This piece hangs a food gripper on a robot and brings air to it. Positions are from the vertical axis.

- Above: ISO 9409-1-50-4-M6 face, 63 mm across, with a 31.5 H7 recess and a hole for a 6 mm locating pin.
- Below: a flat seat 66 mm across, at most 60 mm under the robot face. On it stand a 17 mm pilot 2 mm high, a 14 mm air nipple 7 mm high with a 2 mm O-ring, and a 4 mm peg 1.8 mm high at radius 25 mm, under the pin.
- Four M6 screws, 23 mm long with heads, enter the seat from above, in line with the robot bolts. Their 12.7 mm washers rest 4.9 mm above it, on 8 mm steel sleeves.
- Each face takes a seal ring: leg 1 mm thick from radius 30.4 mm, 1.5 mm deep, under a 1 mm rim.
- G1/4 air fitting at the side, under the pin.
- Bending 10 N m; hot wash jets.
- 3,000 a year.

The piece must carry 10 N m, pass air and seal at both ends. I mould it in PA6-GF30. Two slides form the waist, and the port is drilled and tapped afterwards.

Two 66 mm flanges stand on a 20 mm neck. Near the top the neck's bore is about 14.1 mm, so 10 N m gives 10,000 / 590 = 17 MPa, before the four 2.8 mm ribs help. The ribs spread into gussets between the screws, which keeps the spanner's room free.

The height is 51 mm. That leaves 41.2 mm between the flanges, enough to lift a 23 mm screw out under a robot bolt's head.

The air bore is blind, so the robot face stays closed. Its mouth is 17.2 mm wide and squeezes the O-ring by 20 %. Pockets 2.2 mm deep thin both flanges against sink marks. Under the foot, one pad has a hole for the peg. The other three have 2.6 mm holes, too narrow for it, so the foot seats one way only.

The part in build123d (millimetres):

```python
"""Flange adapter. Two flanges on a hollow, ribbed neck. It leaves the mould with a cored port, which is then drilled and tapped.

The origin is where the vertical axis meets the port's, 25.5 mm above the lower seat. The robot face is up, and the port and the pin are toward +X.
"""

import math
from build123d import *

BOLT_R, BOLTS, BOLT_HOLE = 25, 4, 6.6
BOLT_ANGLE = 45  # from the pin and the port
SPIGOT_D, SPIGOT_BORE, SPIGOT_H = 31.5, 27, 3
SPIGOT_CORED = 0.6  # the ring's floor lies this far under the face, against sink marks
SPIGOT_PLAY = 0.2  # in the robot's 31.5 H7 recess
PIN_D = 6
PIN_PROUD = 6
PIN_L = 10
ADAPTER_H, FLANGE_R, FLANGE_T = 51, 33, 4.9
RIM_LAND = 0.8  # a straight band on the rim, for the gate
NECK_D = 20
NECK_BLEND = 2.6  # kept small, so that the gussets' roots don't sink
RIB_R, RIB_T, RIB_KNEE = 15.8, 2.8, 3
GUSSET_R, GUSSET_END, GUSSET_ROOT = 31, 18.8, 15.2  # where a gusset ends; its heights there and at the rib
SEAT_D, SEAT_X = 12.7, 11  # flat washer seats, and where they leave the flange's drafted face
POCKET_R, POCKET_DEPTH, POCKET_ROUND = 28.6, 2.2, 0.5
STEP_R, BOLT_BOSS_D, PIN_BOSS_D, WEB_T = 17.4, 10.4, 9.4, 2
PORT_FACE, PORT_BOSS_D, PORT_BLEND = 18, 17.8, 2
PORT_D = 13.157
PORT_MOUTH = 13.9
PORT_CORE_D = 10.8  # as moulded
BORE_D, BORE_ROOF = 15, 3.2  # blind air bore up the neck
GLAND_D, GLAND_L = 17.2, 2.7  # squeezes the O-ring by 20 %
HUB_R = 12  # round the gland, under the foot
DRAFT, SLIDE_DRAFT = 1, 0.6
LEAD, EDGE_ROUND = 0.4, 0.4  # lead-in chamfers, and rounded edges
SEAL_R = 30.4
SEAL_GAP = 1
SEAL_GROOVE_W, SEAL_LEG_H = 1.4, 1.5
PLAY = 0.2  # between moulded pilots and their seats
PILOT_H = 2  # enters the adapter's gland and backs the O-ring
PEG_D, PEG_H = 4, 1.8  # lets the adapter seat one way round only
LIMITER_D = 8
HALF = ADAPTER_H / 2


def tan(degrees):
    return math.tan(math.radians(degrees))


def corners(sketch, *points):
    """The vertices of a sketch at the given points."""
    return [sketch.vertices().sort_by_distance((*point, 0))[0] for point in points]


def radius(edge):
    """How far the middle of an edge lies from the axis."""
    return math.hypot((edge @ 0.5).X, (edge @ 0.5).Y)


def rings(part, *points):
    """The circular edges about Z that pass through the given (radius, height) points."""
    circles = part.edges().filter_by(GeomType.CIRCLE)
    return [e for e in circles for r, z in points if abs(e.radius - r) < 0.05 and (e.arc_center - Vector(0, 0, z)).length < 0.05]


def drafted(d, length, draft=SLIDE_DRAFT, mode=Mode.ADD):
    """A boss or a core pin that stands on the current location and narrows to d at its far end."""
    return Cone(d / 2 + length * tan(draft), d / 2, length, align=(Align.CENTER, Align.CENTER, Align.MIN), mode=mode)


def bolt_circle():
    return PolarLocations(BOLT_R, BOLTS, BOLT_ANGLE)


def waist_quarter():
    """The room between two gussets and the two flanges. Its faces have draft along X, the way the slides draw."""
    reach = FLANGE_R + 5
    near, far = RIB_T / 2 + RIB_R * tan(DRAFT), RIB_T / 2 - (reach - RIB_R) * tan(DRAFT)
    low = HALF - FLANGE_T - SEAT_X * tan(SLIDE_DRAFT)
    high = low + (reach + 1) * tan(SLIDE_DRAFT)
    with BuildPart() as room:
        with BuildSketch() as plan:
            Polygon((near, near), (reach, far), (reach, reach), (far, reach), align=None)
            Circle(NECK_D / 2, mode=Mode.SUBTRACT)
            fillet(plan.vertices().sort_by_distance((0, 0, 0))[:2], NECK_BLEND + 0.3)
        extrude(amount=HALF, both=True)
        with BuildSketch(Plane.XZ):
            Polygon((0, -low), (reach + 1, -high), (reach + 1, high), (0, low), align=None)
        extrude(amount=reach + 1, both=True, mode=Mode.INTERSECT)
        fillet(room.edges().filter_by(lambda e: abs(e.center().Z) > low - 1 and max(e.center().X, e.center().Y) < reach - 1), NECK_BLEND)
    return room.part


def air_bore():
    """The blind bore up the adapter's neck; its mouth takes the housing's pilot and the O-ring."""
    gland, roof = PILOT_H + GLAND_L - HALF, HALF - BORE_ROOF
    top = (BORE_D / 2 - (roof - gland) * tan(SLIDE_DRAFT), roof)
    with BuildPart() as bore:
        with BuildSketch(Plane.XZ) as section:
            Polygon((0, -HALF), (GLAND_D / 2 + LEAD, -HALF), (GLAND_D / 2, 2 * LEAD - HALF), (GLAND_D / 2, gland), (BORE_D / 2, gland), top, (0, roof), align=None)
            fillet(corners(section, top), 1)
        revolve(axis=Axis.Z)
    return bore.part


tapped = True

lip, groove = HALF - SEAL_GAP, HALF - SEAL_GAP - SEAL_LEG_H
rim = [(RIB_R, GUSSET_ROOT), (GUSSET_R, GUSSET_END), (FLANGE_R, lip - RIM_LAND), (FLANGE_R, lip), (SEAL_R + SEAL_GROOVE_W, lip),
       (SEAL_R + SEAL_GROOVE_W, groove), (SEAL_R, groove), (SEAL_R, HALF), (0, HALF)]
quarter, bore = waist_quarter(), air_bore()
pair = [quarter, quarter.mirror(Plane.XZ)]
with BuildPart() as adapter:
    # Flanges with their seal grooves, and the outline of the gussets
    with BuildSketch(Plane.XZ) as outline:
        Polygon(*[(r, -z) for r, z in reversed(rim)], *rim, align=None)
        fillet(corners(outline, (RIB_R, GUSSET_ROOT), (RIB_R, -GUSSET_ROOT)), RIB_KNEE)
        fillet(corners(outline, (GUSSET_R, GUSSET_END), (GUSSET_R, -GUSSET_END)), 1)
    revolve(axis=Axis.Z)
    # The waist, which leaves the neck and four gussets; the port's boss; the washer seats
    add(pair + [room.mirror(Plane.YZ) for room in pair], mode=Mode.SUBTRACT)
    fillet(adapter.edges(Select.NEW), EDGE_ROUND)
    with Locations(Plane.YZ.rotated((90, 0, 0))):
        drafted(PORT_BOSS_D, PORT_FACE)
    fillet(adapter.edges(Select.NEW), PORT_BLEND)
    fillet(adapter.faces().filter_by(Plane.YZ).sort_by_distance((PORT_FACE, 0, 0))[0].edges(), EDGE_ROUND)
    for side in (1, -1):
        with BuildSketch(Plane.XY.offset(side * (HALF - FLANGE_T))):
            with bolt_circle():
                Circle(SEAT_D / 2)
            with GridLocations(0, BOLT_R * math.sqrt(2), 1, 2):
                Rectangle(BOLT_R * math.sqrt(2), SEAT_D)
            Rectangle(2 * SEAT_X - 4, 2 * FLANGE_R, mode=Mode.SUBTRACT)
        extrude(amount=side)
    # Pockets in the robot face; those under the foot leave a pad under each washer, and pads that the peg meets if the foot is turned
    for side, hub, boss_d, pin_bosses in ((1, STEP_R, BOLT_BOSS_D, 1), (-1, HUB_R, SEAT_D, BOLTS)):
        with BuildSketch(Plane.XY.offset(side * HALF)) as pockets:
            Circle(POCKET_R)
            Circle(hub, mode=Mode.SUBTRACT)
            with bolt_circle():
                Circle(boss_d / 2, mode=Mode.SUBTRACT)
                Rectangle(BOLT_R, WEB_T, align=(Align.MAX, Align.CENTER), mode=Mode.SUBTRACT)
            with PolarLocations(BOLT_R, pin_bosses):
                Circle(PIN_BOSS_D / 2, mode=Mode.SUBTRACT)
            fillet(pockets.vertices(), POCKET_ROUND + 0.2)
        extrude(amount=-side * POCKET_DEPTH, mode=Mode.SUBTRACT)
    inside = adapter.edges().filter_by(lambda e: radius(e) < POCKET_R + 0.1)
    floors = inside.filter_by(lambda e: abs(abs(e.center().Z) - HALF + POCKET_DEPTH) < 0.01)
    fillet(floors + inside.filter_by(lambda e: abs(e.center().Z - HALF) < 0.01), POCKET_ROUND)
    # Centring ring
    spigot_r, spigot_top = (SPIGOT_D - SPIGOT_PLAY) / 2, HALF + SPIGOT_H
    with BuildSketch(Plane.XZ):
        Polygon((0, HALF), (spigot_r, HALF), (spigot_r, spigot_top - 1), (spigot_r - LEAD, spigot_top), (0, spigot_top), align=None)
    revolve(axis=Axis.Z)
    with BuildSketch(Plane.XY.offset(spigot_top)):
        Circle(SPIGOT_BORE / 2)
    extrude(amount=-SPIGOT_H - SPIGOT_CORED, mode=Mode.SUBTRACT)
    fillet(rings(adapter, (SPIGOT_BORE / 2, HALF - SPIGOT_CORED)), 2 * POCKET_ROUND)
    fillet(rings(adapter, (SPIGOT_BORE / 2, spigot_top), (spigot_r - LEAD, spigot_top), (spigot_r, HALF)), EDGE_ROUND)
    # Air bore with the O-ring's gland, and the port
    add(bore, mode=Mode.SUBTRACT)
    if tapped:
        with Locations(Plane.YZ.offset(PORT_FACE)):
            CounterSinkHole(PORT_D / 2, PORT_MOUTH / 2, PORT_FACE, 90)
    else:
        with Locations(Plane.ZY.offset(-PORT_FACE)):
            drafted(PORT_CORE_D, PORT_FACE, mode=Mode.SUBTRACT)
    # Holes for the robot's bolts, the pin, the limiters and the housing's peg
    with Locations(Plane.YX.offset(-HALF)), bolt_circle():
        drafted(BOLT_HOLE, FLANGE_T, DRAFT, Mode.SUBTRACT)
    fillet(adapter.edges(Select.LAST).group_by(Axis.Z)[-1], EDGE_ROUND)
    with Locations((BOLT_R, 0, HALF)):
        CounterSinkHole(PIN_D / 2, PIN_D / 2 + 0.3, PIN_L - PIN_PROUD, 90)
    with Locations(Plane.YX.offset(HALF)), bolt_circle():
        CounterSinkHole(LIMITER_D / 2, LIMITER_D / 2 + LEAD, FLANGE_T, 90)
    with Locations(Pos(BOLT_R, 0, -HALF) * Rot(180, 0, 0)):
        CounterSinkHole((PEG_D + PLAY) / 2, PEG_D / 2 + LEAD, PEG_H + 0.7, 90)
    # The other three pads are cored, too narrowly for the peg
    with Locations(Plane.YX.offset(HALF)), PolarLocations(BOLT_R, BOLTS):
        Hole(PEG_D / 2 - 0.7, POCKET_DEPTH)

result = adapter.part
```
